- The turning member of a laboratory tap: open, throttled or shut within a quarter turn, by hand, with no more than 250 N mm.
- Datum: where the flow axis crosses the vertical barrel.
- Barrel seat, in borosilicate glass: 19.5 mm at the datum, 1:10 on the diameter, widening upward, from 19 mm below to 22 mm above. Two opposed 6 mm ports.
- It must run on silicone grease, 0.02 mm thick a side, and sink as that wears by up to 0.4 mm.
- Under the barrel lie a washer, 17.8 mm bore and 3 mm thick, then a stock O-ring, 13 mm bore and 4 mm cord. These must keep the plug drawn down with about 20 N.
- The bench is 33.5 mm below the datum; keep about 5 mm clear.
- Wetted by water, ethanol and dilute bleach; steam at 121 °C. Removable for cleaning.
- 2,000 a year.

The plug has to keep a 0.02 mm film through steam cycles, so it is made of borosilicate 3.3, to expand with its barrel. It is pressed solid with its handle in a two-part mould, annealed, drilled from both sides, then ground on taper and groove in one holding.

The taper measures 19.46 mm at the datum, which leaves the film its room. It runs from 20.2 mm below to 22.4 mm above, past both ends of the seat, so no step wears in. The 6 mm bore lies in line with the handle, which therefore shows the setting. Shut, 8.8 mm of ground face separates bore and port.

The groove's lower flank is a ramp at 35 degrees to the axis. The O-ring, stretched 1 mm on its radius, tries to shrink up it and presses on the washer, which draws the plug down and follows its wear. The 17 mm tail passes the washer and ends 28.5 mm down.

The handle is 50 mm long: 250 N mm takes 5 N at each end.

The model, in FreeCAD:

```python
"""Plug."""

import math
import FreeCAD as App
import Part
from FreeCAD import Vector

TAPER = 0.1  # 1 in 10 on the diameter, as in the barrel
LEAD = 0.5  # half the depth of the countersinks at the bore's ends
BARREL_TOP, BARREL_END = 22, -19
KEY_D, BORE = 19.5, 6  # the barrel's 1 in 10 seat at its ports
FILM = 0.02  # a side: the plug runs on a film of grease, which fills this play and seals it
PLUG_D = KEY_D - 2 * FILM
STEM_R, HANDLE_Z, HANDLE_L, HANDLE_R, HANDLE_END_R = 7, 37, 50, 6, 2.8
KEY_TOP, TAIL_D, TAIL_END = BARREL_TOP + 1.5, 17, -28.5
WASHER_T = 3
RING_BORE, RING_CORD = 13, 4  # the O-ring's free size, from which the ramp stretches it
RING_R, RING_Z = (RING_BORE + RING_CORD) / 2, BARREL_END - WASHER_T - RING_CORD / 2
GROOVE_R, GROOVE_TOP, RAMP, RING_STRETCH = 6, BARREL_END - WASHER_T / 2, 35, 1


def taper_r(d, z):
    """Radius of a ground cone or socket at z from where it measures d; it widens with z."""
    return (d + TAPER * z) / 2


def turned(profile, axis=Vector(0, 0, 1)):
    """A half section through (r, z) or (r, z, corner radius), revolved about the axis that z runs along."""
    corners = [Vector(0, point[0], 0) + axis * point[1] for point in profile]
    edges, last = [], corners[0]
    for i in range(1, len(profile)):
        corner = corners[i]
        if len(profile[i]) == 3:
            radius = profile[i][2]
            back = (corners[i - 1] - corner).normalize()
            ahead = (corners[(i + 1) % len(corners)] - corner).normalize()
            half = back.getAngle(ahead) / 2
            start = corner + back * (radius / math.tan(half))
            end = corner + ahead * (radius / math.tan(half))
            middle = corner + (back + ahead).normalize() * (radius / math.sin(half) - radius)
            edges.append(Part.LineSegment(last, start).toShape())
            edges.append(Part.Arc(start, middle, end).toShape())
            last = end
        else:
            edges.append(Part.LineSegment(last, corner).toShape())
            last = corner
    edges.append(Part.LineSegment(last, corners[0]).toShape())
    return Part.Face(Part.Wire(edges)).revolve(Vector(0, 0, 0), axis, 360)


def ramp_z(r):
    """Height of the groove's ramp at a radius."""
    ramp = math.radians(RAMP)
    return RING_Z + ((RING_R + RING_STRETCH - r) * math.cos(ramp) - RING_CORD / 2) / math.sin(ramp)


def key_profile(stock=0):
    """The plug's ground faces, from its end up: lip, ramp, groove, and the taper, which passes right through the barrel."""
    tail, top = TAIL_D / 2, GROOVE_TOP - stock
    profile = [(tail, TAIL_END, 1.5), (tail, ramp_z(tail), 0.6), (GROOVE_R, ramp_z(GROOVE_R), 1), (GROOVE_R, top, 0.8),
               (taper_r(PLUG_D, top), top, 0.3), (taper_r(PLUG_D, KEY_TOP), KEY_TOP, 1.5)]
    return [(r + stock, *rest) for r, *rest in profile]


def handle_profile(radius):
    """Half section of the handle: a shallow arc, its ends rounded to a radius."""
    half = HANDLE_L / 2
    rise = HANDLE_R - HANDLE_END_R
    arc_r = (half ** 2 + rise ** 2) / (2 * rise)
    arc_centre = Vector(0, 0, HANDLE_Z + HANDLE_R - arc_r)
    x = half - radius
    centre = arc_centre + Vector(x, 0, math.sqrt((arc_r - radius) ** 2 - x ** 2))
    outward = (centre - arc_centre).normalize()

    right = [Vector(half, 0, HANDLE_Z), Vector(half, 0, centre.z),
             centre + (outward + Vector(1, 0, 0)).normalize() * radius, centre + outward * radius]
    left = [Vector(-p.x, 0, p.z) for p in right]
    edges = [
        Part.LineSegment(left[0], left[1]),
        Part.Arc(left[1], left[2], left[3]),
        Part.Arc(left[3], Vector(0, 0, HANDLE_Z + HANDLE_R), right[3]),
        Part.Arc(right[3], right[2], right[1]),
        Part.LineSegment(right[1], right[0]),
        Part.LineSegment(right[0], left[0]),
    ]
    return Part.Face(Part.Wire([edge.toShape() for edge in edges]))


stock = 0
bored = True

profile = [(0, TAIL_END), *key_profile(stock), (STEM_R, KEY_TOP + 1.5, 1.5), (STEM_R, KEY_TOP + 6, 6),
           (HANDLE_R / 2, HANDLE_Z - 2), (0, HANDLE_Z - 2)]
sunk, out = PLUG_D / 2 - 2 * LEAD, PLUG_D / 2 + 1
bore = [(0, -out), (BORE / 2 + out - sunk, -out), (BORE / 2, -sunk), (BORE / 2, sunk), (BORE / 2 + out - sunk, out), (0, out)]

handle = handle_profile(3).revolve(Vector(0, 0, HANDLE_Z), Vector(1, 0, 0), 360)
plug = turned(profile).fuse(handle)
# the seam where the stem runs into the handle
plug = plug.makeFillet(1, [e for e in plug.Edges if isinstance(e.Curve, Part.BSplineCurve)])
if bored:
    plug = plug.cut(turned(bore, Vector(1, 0, 0)))  # in line with the handle, countersunk

result = plug
Part.show(result)
```
